The player's key turns this shaft, and the shaft turns a bass tuner's wheel. Quantity: 30,000 a year.

Positions run along its axis from the point opposite the wheel's centre, positive toward the key.

- **Wheel:** brass, 20 teeth, module 0.7, 14.05 mm pitch diameter, 6.5 mm wide, for a left-hand worm with a 4.9° lead angle. Its centre is 11.1 mm from this axis.
- **Housing:** a tube at least 10.1 mm wide inside, closed by a floor at −5.2 mm. A 4.0 mm bearing hole runs on through the floor to −8.5 mm.
- **Collar:** screwed in last, from 6.5 to 21 mm, with a 5.0 mm bore.
- **Washers:** on the shaft between collar and key, a wave washer pressed to 0.5 mm and a 1 mm nylon washer.
- **Key:** starts at 22.5 mm, with a socket 6 mm deep for a 5 mm shaft with flats 4 mm apart. An M2.5 screw comes through it from the outer end and must pull it tight.

The string pushes the shaft toward the closed floor with up to 146 N. It must never turn the shaft back.

Holding the string decides the thread. A single start with 2.21 mm lead on 8.2 mm gives 4.9°, and the worm holds while friction stays above about 0.08. Left-hand cutting matches the wheel.

The thread is 9.6 mm over its tips and 8 mm long, and passes down the 10.1 mm tube. Necks of 6.25 mm on both sides lie below the thread's root, so the cutter runs out freely.

The inner neck ends in a shoulder on the housing's floor. Around the 4 mm hole it has 18 mm² of contact, so 146 N presses with 8 MPa. A 3.95 mm pivot runs in the hole and a 4.95 mm shaft in the collar. The outer shoulder stops 0.2 mm short of the collar, for free turning.

The shaft ends at 28.5 mm, on the bottom of the key's socket, so the screw pulls the key hard against it. Flats 4 mm apart carry the torque. I use free-cutting steel, turned and milled, then nickel-plated.

CAD program (build123d, mm):

```python
"""Worm."""

import math
from build123d import *

MODULE = 0.7
WORM_D = 8.2
LEAD = 2.21
WORM_HALF, WORM_END, WORM_PIVOT, END_PLAY = 4, 28.5, 4, 0.2
TUBE_END = -8.5
TUBE_FLOOR = -5.2
COLLAR_FOOT = 6.5
SHAFT_D = 5
SHAFT_FLATS = 4
RUN = 0.05
KEY_AT = 22.5
KEY_SOCKET = WORM_END - KEY_AT  # the key is screwed hard onto the worm's end; the wave washer gives it an even drag
WORM_FLATS_L = KEY_SOCKET + 0.3
DOWN = (Align.CENTER, Align.CENTER, Align.MAX)


def bore(d, depth):
    """A blind hole down from each current location."""
    return Cylinder(d / 2, depth, align=DOWN, mode=Mode.SUBTRACT)


def turned(*points):
    """A solid of revolution about Z from (radius, z) corners."""
    with BuildPart() as part:
        with BuildSketch(Plane.XZ):
            Polygon(*points, align=None)
        revolve(axis=Axis.Z)
    return part.part


WORM_TIP, WORM_ROOT = WORM_D / 2 + MODULE, WORM_D / 2 - 1.25 * MODULE
WORM_NECK, WORM_SHOULDER = WORM_ROOT - 0.1, COLLAR_FOOT - END_PLAY
WORM_PROFILE = [((WORM_PIVOT - RUN) / 2, TUBE_END), ((WORM_PIVOT - RUN) / 2, TUBE_FLOOR), (WORM_NECK, TUBE_FLOOR), (WORM_NECK, -WORM_HALF),
                (WORM_TIP, -WORM_HALF), (WORM_TIP, WORM_HALF), (WORM_NECK, WORM_HALF + 1), (WORM_NECK, WORM_SHOULDER),
                ((SHAFT_D - RUN) / 2, WORM_SHOULDER), ((SHAFT_D - RUN) / 2, WORM_END)]


def worm_gap(radius):
    """Half the width of the thread's groove at that radius."""
    return LEAD / 4 + (radius - WORM_D / 2) * math.tan(math.radians(20))


with BuildPart() as groove:
    with BuildSketch(Plane.XZ):
        Polygon(*[(r, side * worm_gap(r)) for r, side in ((WORM_ROOT, -1), (WORM_TIP + 0.2, -1), (WORM_TIP + 0.2, 1), (WORM_ROOT, 1))], align=None)
    sweep(path=Edge.make_helix(LEAD, LEAD, WORM_D / 2, lefthand=True), is_frenet=True)
with BuildPart() as worm:
    add(turned((0, WORM_PROFILE[0][1]), *WORM_PROFILE, (0, WORM_END)))
    for turn in range(-3, 3):
        add(Pos(0, 0, turn * LEAD) * groove.part, mode=Mode.SUBTRACT)
    with Locations((0, 0, WORM_END)):
        bore(2.5, 6.5)
        bore(2.05, 8)
        with GridLocations(0, SHAFT_FLATS + 2, 1, 2):
            Box(SHAFT_D, 2, WORM_FLATS_L, align=DOWN, mode=Mode.SUBTRACT)

result = worm.part
```
